Below each ear of a bicycle helmet's wearer, the front and rear strap legs meet and run on together to the chin. The part wanted here joins them: two layers of webbing, each 15 × 1.2 mm, thread through it one on the other. It must slide along them by hand when they are slack, and stay where it is when they are taut. In the strap drop test the pair carries 675 N through it, once, and the part must not collapse. It lies against the cheek, so it should stay within 30 × 25 × 8 mm and have no sharp edges. It meets sweat, rain and -20 to +50 °C, and 120,000 are used a year.

Friction can do the holding if the webbing weaves round bars, so there is no moving lock. Three bars span 16.5 mm between two cheeks, with 3 mm gaps for the 2.4 mm of doubled webbing.

If the bars lay in one plane, the webbing would have to climb 3.6 + 2.5 = 6.1 mm from one face to the other. Standing the middle bar 1.5 mm to one side and the outer ones 1.5 mm to the other cuts this to 3.1 mm, at a slope of 34°. The middle bar then takes 2 × 675 × sin 34° = 755 N, so it is 8 mm wide; the outer ones are 5 mm, and all are 3.6 mm thick. The estimated 68 to 74 MPa is at or above acetal's yield, so the part must be pull-tested.

Acetal is slippery enough to slide when slack. The part is injection moulded in a straight pull, the parting stepping from bar to bar, and measures 26 × 22 × 7 mm.

The two cheeks lie against the skin, where square rims would be sharp edges, so their rims are rounded to 0.5 mm, inside and out.

The part in FreeCAD (millimetres):

```python
"""Divider. Three bars between two oval cheeks; they are staggered, so that a taut strap bears less hard on them."""

import math

import FreeCAD as App
import Part
from FreeCAD import Vector

WEB_SLOT = 16.5
DIVIDER_L, DIVIDER_H, CHEEK = 26, 7, 2.6
CHEEK_ROUND = 0.5  # the cheeks' rims lie against the skin
MIDDLE_W = 8
BAR_W = 5
BAR_T = 3.6
BAR_GAP = 3
BAR_STEP = 1.5
BAR_PITCH = (MIDDLE_W + BAR_W) / 2 + BAR_GAP
DRAFT = 1

ORIGIN = Vector(0, 0, 0)
Z = Vector(0, 0, 1)


def slot(length, height, depth, x=0, z=0):
    """Solid with a slot-shaped section in XZ, reaching depth to either side of it."""
    r = height / 2
    c = length / 2 - r
    a = Vector(x - c, -depth, z - r)
    b = Vector(x + c, -depth, z - r)
    d = Vector(x + c, -depth, z + r)
    e = Vector(x - c, -depth, z + r)
    wire = Part.Wire([
        Part.LineSegment(a, b).toShape(),
        Part.Arc(b, Vector(x + c + r, -depth, z), d).toShape(),
        Part.LineSegment(d, e).toShape(),
        Part.Arc(e, Vector(x - c - r, -depth, z), a).toShape(),
    ])
    return Part.Face(wire).extrude(Vector(0, 2 * depth, 0))


# a cheek's drafted rim, swept along the sides and round the corners of a plain core
corner_r = 1
half_h = DIVIDER_H / 2
end_r = corner_r - half_h * math.tan(math.radians(2 * DRAFT))
rim = Part.Face(Part.makePolygon([
    Vector(0, 0, -half_h),
    Vector(end_r, 0, -half_h),
    Vector(corner_r, 0, 0),
    Vector(end_r, 0, half_h),
    Vector(0, 0, half_h),
    Vector(0, 0, -half_h),
]))
cx = DIVIDER_L / 2 - corner_r
cy = CHEEK / 2 - corner_r
corners = [Vector(cx, cy, 0), Vector(-cx, cy, 0), Vector(-cx, -cy, 0), Vector(cx, -cy, 0)]
core = Part.makeBox(2 * cx, 2 * cy, DIVIDER_H, Vector(-cx, -cy, -half_h))
rims = []
for i, corner in enumerate(corners):
    following = corners[(i + 1) % 4]
    turn = rim.revolve(ORIGIN, Z, 90)
    rims.append(turn.rotated(ORIGIN, Z, 90 * i).translated(corner))
    side = rim.rotated(ORIGIN, Z, 90 * (i + 1)).translated(corner)
    rims.append(side.extrude(following - corner))
cheek = core.multiFuse(rims).removeSplitter()

oval = slot(DIVIDER_L + 1, DIVIDER_H - 0.2, WEB_SLOT)
cheek = cheek.common(oval).removeSplitter().Solids[0]
long_edges = [
    e for e in cheek.Edges
    if e.BoundBox.XLength > DIVIDER_L / 2 and abs(e.CenterOfMass.z) > DIVIDER_H / 4
]
cheek = cheek.makeFillet(CHEEK_ROUND, long_edges)  # it runs on round the ends, along the tangent edges
cheeks = [
    cheek.translated(Vector(0, side * (WEB_SLOT + CHEEK) / 2, 0)) for side in (-1, 1)
]

bar_depth = WEB_SLOT / 2 + 0.5
bars = [
    slot(MIDDLE_W, BAR_T, bar_depth, 0, -BAR_STEP),
    slot(BAR_W, BAR_T, bar_depth, -BAR_PITCH, BAR_STEP),
    slot(BAR_W, BAR_T, bar_depth, BAR_PITCH, BAR_STEP),
]
divider = cheeks[0].multiFuse(cheeks[1:] + bars).removeSplitter()

result = divider
Part.show(result)
```
